This part sits inside the soft body of a small six-legged walking robot and ties the legs together. Five are needed a year.

Datum: body centre, x along, y across, z up.
- Six leg pegs, 9 mm across with a flat 3.5 mm from the peg's axis, each seated over 10 mm of length. The flat faces the leg's outer side.
- Middles of the seated lengths: (−43.2, ±38.6), (1.3, ±48.1) and (41.2, ±39.7), all at z = −1.7.
- Each peg leans 37° from upright, its top toward the body's middle. In plan the legs point outward, turned from the y axis by 20° toward −x (front), 7° toward −x (middle) and 32° toward +x (rear).
- Each peg has an M3 thread in its upper end, reached from above.
- Each peg stands on a ball, the leg's round end: 15 mm across, centred 10 mm below the seated length and 2.5 mm outward of the peg's axis. The cover's skin, 1.5 mm thick, lies over the ball.
- Each leg brings a bending moment of up to 0.14 N m.
- The legs must come out at the right angles without a jig.
- Room: z from −15 to +10, under a soft cover.

Six compound angles and no jig call for one piece that carries all the angles itself. At five a year I print it in PA12 powder, lying flat; loose powder leaves through the open sockets.

Each peg gets a keyed socket 10 mm deep with 0.15 mm of play a side, a 0.5 mm lead-in and a 1.8 mm wall. The flat sets the leg's turn. An M3 screw through the 2.5 mm floor draws the peg's end up against it, so the floor sets the depth. Above each floor a 7.5 mm round space is kept clear for the screw head and driver.

Seven beams join the sockets: three across between opposite legs, and two along each side. They are 4 mm wide and 9 high, because the legs' moments mostly bend them upright. The section modulus is 4 × 9² / 6 = 54 mm³, so 0.14 N m gives 2.6 MPa, low for sintered nylon.

The model, in build123d:

```python
"""Frame. Seven beams join six keyed sockets; a screw draws each peg onto its socket's floor."""

import math
from build123d import *

SEAM_Z = 122.5  # the datum's height over the floor
NOTCH_WIDTH = 20  # round space cut free below each socket, for the leg's ball and the skin over it
CORNER_HIP_X, CORNER_HIP_Y, MIDDLE_HIP_Y = 47, 49, 59
SPLAY = 37  # from upright
FAN = (-20, -7, 32)  # how far the front, middle and rear legs stand turned toward +x
PEG_D, PEG_FLAT, PEG_OFFSET, PEG = 9, 3.5, 2.5, 20  # the peg stands 2.5 toward the leg's inner side, and ends 20 above the ball's centre
SOCKET, SOCKET_WALL, SOCKET_FLOOR = 10, 1.8, 2.5
BEAM_WIDTH, BEAM_HEIGHT, BEAM_TOP = 4, 9, 1  # the beams' top lies 1 above the datum
SCREW_HOLE_D = 3.4
DRIVER_D = 7.5  # room over each screw
TOE_AT = 125
FOOT_D = 21
LEAD_IN = 0.5
PLAY = 0.15
HIP_Z = FOOT_D / 2 + TOE_AT * math.cos(math.radians(SPLAY))
UPWARD = (Align.CENTER, Align.CENTER, Align.MIN)
DOWNWARD = (Align.CENTER, Align.CENTER, Align.MAX)
STANCE = {"A1": (-1, -1), "A2": (-1, 0), "A3": (-1, 1), "B1": (1, -1), "B2": (1, 0), "B3": (1, 1)}


def hip(side, row):
    """A leg's own frame: z up its axis, x on its outer side."""
    centre = (row * CORNER_HIP_X, side * (CORNER_HIP_Y if row else MIDDLE_HIP_Y), HIP_Z)
    return Pos(centre) * Rot(0, 0, side * (90 - FAN[row + 1])) * Rot(0, -SPLAY, 0)


def on(place, point):
    return (place * Pos(point)).position


LEGS = {leg: hip(*stance) for leg, stance in STANCE.items()}
SEATS = [Pos(0, 0, -SEAM_Z) * place for place in LEGS.values()]


def flatted(diameter, flat, grow=0.0):
    """A round section with one flat, on its +x side."""
    with BuildSketch() as sketch:
        Circle(diameter / 2 + grow)
        with Locations((flat + grow, 0)):
            Rectangle(diameter, 2 * diameter, align=(Align.MIN, Align.CENTER), mode=Mode.SUBTRACT)
    return sketch.sketch


def on_peg(height):
    return Vector(-PEG_OFFSET, 0, height)


def peg(start, end, grow=0.0):
    """The keyed section of a hip's peg, between two heights over the ball's centre."""
    with BuildPart() as part:
        extrude(Pos(on_peg(start)) * flatted(PEG_D, PEG_FLAT, grow), amount=end - start)
    return part.part


NODES = {stance: on(place, on_peg(PEG - SOCKET / 2)).project_to_plane(Plane.XY) for stance, place in zip(STANCE.values(), SEATS)}


def beams(width):
    """The frame in plan: a beam between each two neighbouring or opposite hips."""
    spans = [(NODES[-1, row], NODES[1, row]) for row in (-1, 0, 1)] + [(NODES[side, 0], NODES[side, row]) for side in (-1, 1) for row in (-1, 1)]
    with BuildSketch() as sketch:
        for a, b in spans:
            SlotCenterPoint((a + b) / 2, b, width)
    return sketch.sketch


mouth, top = PEG - SOCKET, PEG + SOCKET_FLOOR
with BuildPart() as bore:
    add(peg(mouth, PEG, PLAY))
    extrude(Pos(on_peg(mouth)) * flatted(PEG_D, PEG_FLAT, PLAY + LEAD_IN), amount=LEAD_IN, taper=45)
    with Locations(on_peg(mouth)):
        Cylinder(NOTCH_WIDTH / 2, SOCKET, align=DOWNWARD)
        Cylinder(SCREW_HOLE_D / 2, top - mouth, align=UPWARD)
    with Locations(on_peg(top)):
        Cylinder(DRIVER_D / 2, BEAM_HEIGHT, align=UPWARD)
with BuildPart() as part:
    extrude(Pos(0, 0, BEAM_TOP) * beams(BEAM_WIDTH), amount=BEAM_HEIGHT, dir=(0, 0, -1))
    with Locations(*SEATS):
        add(peg(mouth, top, PLAY + SOCKET_WALL))
        add(bore.part, mode=Mode.SUBTRACT)

result = part.part
```
